This ring holds the magnets of an outer-rotor drone motor and closes their magnetic circuit. With z = 0 at its lower face, 42 magnets stand from z = 3 to 21, each 4.9 mm wide, with their backs at radius 41.66 plus 0.04 mm of adhesive. They give about 0.9 T. A plastic locating ring of 41.6 mm radius lies under them from z = 0.8 to 3 and needs a stop. From above, a cap with a spigot of 41.98 mm radius enters 3 mm deep and is bonded; the ring's top lies at z = 25. The stator inside has a radius of 39.5 mm, and the outside may not exceed 90 mm across. The ring turns at 4,132 rpm, transmits 5.35 N m and is exposed to rain. Plan for 30,000 a year.

The wall is sized by flux. Half of each magnet's flux turns each way round the ring, so a 1.8 mm wall works at 4.9 · 0.9 / 2 / 1.8 = 1.2 T. At 1.2 mm it would reach 1.8 T and saturate. Mild steel S235 conducts flux well and costs little; paint keeps rust off the outside. Magnet bore and cap seat are masked, because paint would fill the 0.04 and 0.02 mm that the adhesive needs. The locating ring is set in adhesive too, which fills the 0.1 mm behind it and keeps rain off the bare steel there. Once the magnets are bonded, the bare steel above them and in the 1.3 mm gaps between them is brushed with epoxy lacquer, and the cap seat is kept clean for its adhesive.

Everything on it is round, so it is turned from 88.9 x 4 mm tube, which leaves far less metal to remove than solid bar. Magnet bore and cap seat are cut in one chucking and stay concentric. The finished outside is 87 mm.

The magnet bore has a radius of 41.7 mm. At the top it opens to 42 mm for 3 mm, which seats the cap with 0.02 mm for adhesive and lets magnets and locating ring pass down freely. At the bottom a lip 0.8 mm high reaches in to 41 mm and stops the locating ring, still 1.5 mm clear of the stator.

The part in build123d (millimetres):

```python
"""Bell."""

from build123d import *

BELL_H = 25
BELL_R = 43.5
BELL_BORE_R, BELL_SEAT_H, BELL_LIP_R, BELL_LIP_H = 41.7, 3, 41, 0.8  # the magnet spacer stops on the lip
CAP_R = 42


def turned(*profile):
    """A solid about z, from its half section as (radius, z)."""
    with BuildPart() as part:
        with BuildSketch(Plane.XZ):
            Polygon(*profile, align=None)
        revolve(axis=Axis.Z)
    return part.part


result = turned((BELL_LIP_R + 0.3, 0), (BELL_R - 0.4, 0), (BELL_R, 0.4), (BELL_R, BELL_H - 0.4), (BELL_R - 0.4, BELL_H), (CAP_R + 0.3, BELL_H), (CAP_R, BELL_H - 0.3), (CAP_R, BELL_H - BELL_SEAT_H), (BELL_BORE_R, BELL_H - BELL_SEAT_H - 0.3), (BELL_BORE_R, BELL_LIP_H), (BELL_LIP_R, BELL_LIP_H), (BELL_LIP_R, 0.3))
```
